Six magnetic sensors steer the robot along its floor strip, and this part holds them under the front of the chassis. 150 a year.

Heights are from the floor; lengths are from the chassis plate's edge at the back of a recess in its front, on the robot's centre line. The plate's top is at 74. It has two M4 threads, 15 behind that edge and 70 to each side. The recess is 244 wide and open in front.

The sensors are M12 by 1 barrels, threaded from 20 to 72 above the floor, with tips reaching down to 10. They stand in a row 21 ahead of the edge, at a pitch of 41, centred. Each has two nuts, 18 across flats and 6 thick, and its height must be adjustable. Together, with their steel nuts, they weigh 0.26 kg. The front casters swivel to within 119 of the centre line on either side. Expect splashes from mopping.

The plate's top lies above the upper end of the sensors' threads, so a flat strip on the plate couldn't grip them. The bracket has to step down.

I fold it from 1.5 mm mild steel into a Z: a flange on the plate, a web just ahead of the recess's edge, and a shelf 42 above the floor. That is near the middle of the barrels, so a nut above and one below leave thread both ways for setting the tips. Two bends and laser-cut holes need no tooling, and the load of 0.26 kg asks for no more thickness.

The shelf has six 12.5 holes and ends 11 ahead of their centres, enough for the nuts' corners at 10.4. It is 232 wide, so each end stays 3 clear of the casters. Two 4.5 holes take the M4 screws. Powder coating keeps mop water off the steel.

CAD program (CadQuery, mm):

```python
"""Sensor bracket, in its place on the robot: z = 0 is the floor, -y is ahead, and the recess's edge lies at y = -229."""

import cadquery as cq

DECK_Z = 70
DECK_T = 4
DECK = DECK_Z + DECK_T
PROBES = [41 * (k - 2.5) for k in range(6)]
PROBE_Y = -250
SHELF_Z, SHELF_W, SHELF_T, SHELF_WEB, SHELF_SCREWS = 42, 232, 1.5, -233, [(-70, -214), (70, -214)]

inner, outer = SHELF_T, 2 * SHELF_T
back, front = SHELF_WEB + SHELF_T / 2, SHELF_WEB - SHELF_T / 2

part = (
    cq.Workplane("YZ")
    .moveTo(SHELF_SCREWS[0][1] + 9, DECK)
    .hLineTo(back + inner)
    .tangentArcPoint((-inner, -inner))
    .vLineTo(SHELF_Z + outer)
    .tangentArcPoint((-outer, -outer))
    .hLineTo(PROBE_Y - 11)
    .vLineTo(SHELF_Z + SHELF_T)
    .hLineTo(front - inner)
    .tangentArcPoint((inner, inner))
    .vLineTo(DECK + SHELF_T - outer)
    .tangentArcPoint((outer, outer))
    .hLineTo(SHELF_SCREWS[0][1] + 9)
    .close()
    .extrude(SHELF_W / 2, both=True)
)

screws = cq.Workplane("XY").pushPoints(SHELF_SCREWS).circle(4.5 / 2).extrude(DECK + 10)
probes = cq.Workplane("XY").pushPoints([(x, PROBE_Y) for x in PROBES]).circle(12.5 / 2).extrude(SHELF_Z + 10)

result = part.cut(screws).cut(probes)
```
